To keep a drone's compass away from its heavy currents, the round GPS and compass puck rides on top of a thin upright mast, and this part holds it there. The puck is 50 mm across, 12 mm high and weighs 27 g, with a lead leaving its side 8.7 mm above its underside; the mast is a plain 4 mm rod on the same axis, with a square end. Nothing magnetic may be used, the rotors shake the mast in flight, rain can reach it, and the yearly need is 100.

Everything here is round about one axis, so turning suits the part, and 100 a year need no mould. ABS is light, doesn't disturb a compass and bonds well.

The puck lies in a recess of 50.4 mm, which leaves 0.2 mm all round. The rim stands 7 mm above the floor. That holds the puck sideways but stays below its lead, so the rim needs no notch and the puck can be turned to any heading. Tape under the puck and ties over it keep it down. The recess has no drain, so rain that ran into an open gap could stand up to 7 mm deep round the puck and soak its tape. Holes in the floor wouldn't empty it, since a gap of 0.2 mm can hold water more than 10 mm high by itself. So once the puck is taped in, and before the ties go on, the gap is closed all round with a thin bead of neutral-cure silicone on the rim. The bead stands at most 1 mm high, since the lead leaves the puck 1.7 mm above the rim.

On the underside, a boss with a 4.1 mm socket takes 10 mm of the mast, with room for glue. The boss widens from 9 to 12 mm toward the dish, where the shaking bends it most. The 3 mm floor closes the socket's end, so the dish always sits at the same height.

CAD program (FreeCAD, mm):

```python
"""GPS dish."""

import FreeCAD as App
import Part
from FreeCAD import Vector

PUCK_D = 50
DISH_FLOOR = 3
DISH_H = 10  # the rim, on which a bead of silicone closes the gap round the puck
DISH_R = 27
DISH = [(0, 0), (2.05, 0), (2.05, -10), (4.5, -10), (6, 0), (DISH_R - 1, 1), (DISH_R, 2), (DISH_R, DISH_H), (PUCK_D / 2 + 0.2, DISH_H), (PUCK_D / 2 + 0.2, DISH_FLOOR), (0, DISH_FLOOR)]


def half_section(profile):
    points = [Vector(x, 0, z) for x, z in profile]
    return Part.Face(Part.makePolygon(points + points[:1]))


profile = DISH

piece = half_section(profile).revolve(Vector(0, 0, 0), Vector(0, 0, 1), 360)

result = piece
Part.show(result)
```
